Students fasten test leads to a laboratory terminal with this part, by finger and thumb alone. Its post has a flat shoulder 10 mm across, taken as datum, and an M5 stud that ends 8.5 mm above it, with full thread from 1.6 to 8 mm; the lead is a 5 mm spade or bare wire up to 2.5 mm thick, for which the part must open 3 mm and still have 4 mm of thread engaged. The nearest bare contact is 16.8 mm from the post's axis, a lead may be pulled sideways with 100 N, and 800 are needed a year for indoor use.

Brass C360 turns, threads and knurls well and conducts beside the post, so the nut is made complete from bar on a lathe.

The M5 thread runs right through its 9 mm height. Opened by 3 mm, it still covers the stud from 3 to 8 mm, which is 5 mm of engagement. Closed, it hides the stud's end.

The lower body is 10 mm across, the same as the post's shoulder, so the two faces grip a spade or wire evenly. Above it, a short cone widens to a 13.5 mm rim, 3 mm tall and knurled for the fingers. The rim's radius of 6.75 mm keeps it 10 mm from the nearest bare contact. The outer edges of both end faces have 0.4 mm chamfers. Whether finger force grips a lead against the 100 N pull is to be tested.

The part in CadQuery (millimetres):

```python
"""Clamp nut."""

import cadquery as cq

M5 = 5
POST_D = 10
POST_EDGE = 0.4
CLAMP_D, CLAMP_H, CLAMP_RIM, CLAMP_CONE = 13.5, 9, 3, 1

rim_z = CLAMP_H - CLAMP_RIM
clamp = (
    cq.Workplane("XZ")
    .polyline([
        (M5 / 2, 0), (POST_D / 2, 0), (POST_D / 2, rim_z - CLAMP_CONE), (CLAMP_D / 2, rim_z),
        (CLAMP_D / 2, CLAMP_H), (M5 / 2, CLAMP_H),
    ])
    .close()
    .revolve(360, (0, 0, 0), (0, 1, 0))
    .faces(">Z").edges().chamfer(POST_EDGE)
    .faces("<Z").edges(cq.selectors.RadiusNthSelector(-1)).chamfer(POST_EDGE)
)

result = clamp
```
